For a coder that notches paper filters we need the cutting punch; 25 a year.

Zero is the die's top face, on the punch's axis. The die's hole is 2.4 across, with a cutting land 2 deep. The filter is quartz fibre, 0.4 thick and abrasive. It enters a throat 3 high. Over the throat lies a stripper plate from 3 to 4.5, with a hole of 2.6.

An aluminium slide block carries the punch. Its underside stands at 10 when raised, it is 20 thick, and it has a reamed hole of 2.97 with a lead-in of 0.3 at the underside. It moves down by 5, with up to 100 N at the end. When raised, the tip must be out of the throat but still in the stripper's hole.

Quartz fibre wears an edge quickly, so the punch is tool steel O1: turned, hardened to 60 HRC, then ground on its diameters and its end, which leaves a sharp edge.

The tip is 2.32 across. That is 0.04 of clearance a side in the die, a tenth of the paper's thickness. It ends at 3.5 when raised, half a millimetre up inside the stripper, and at −1.5 when down, still within the land.

The shank is 3 across and 10 long, pressed into the block's 2.97 hole. A press fit alone should not take the cutting force, so a collar of 3.8 bears under the block. Outside the hole's lead-in its ring still bears on 1.3 mm², and 100 N on that is about 75 MPa, which the aluminium stands. The collar is only 0.4 thick, because at the bottom of the stroke it comes within 0.1 of the stripper.

The part in CadQuery (millimetres):

```python
"""Punch, raised, on its own axis; the die's top face, the brief's zero, is at z = 320 here. Its tip stands in the stripper; the collar bears on the punch block. stock: what is left on its end for grinding."""

import cadquery as cq

PUNCH_D = 2.4
PUNCH_CLEARANCE = 0.04
PUNCH_SHANK = 3
DIE_Z = (310, 320)
THROAT = 3
PUNCH_TIP = DIE_Z[1] + THROAT + 0.5
RAM_Z = (330, 350)


def spin(profile):
    """Revolves (r, z) corners about z."""
    return cq.Workplane("XZ").polyline(profile).close().revolve(360, (0, 0), (0, 1))


stock = 0

tip, shank, low = PUNCH_D / 2 - PUNCH_CLEARANCE, PUNCH_SHANK / 2, PUNCH_TIP - stock
punch = spin([(0, low), (tip, low), (tip, RAM_Z[0] - 0.4), (shank + 0.4, RAM_Z[0] - 0.4), (shank + 0.4, RAM_Z[0]), (shank, RAM_Z[0]),
              (shank, RAM_Z[0] + 9.6), (shank - 0.3, RAM_Z[0] + 10), (0, RAM_Z[0] + 10)])

result = punch
```
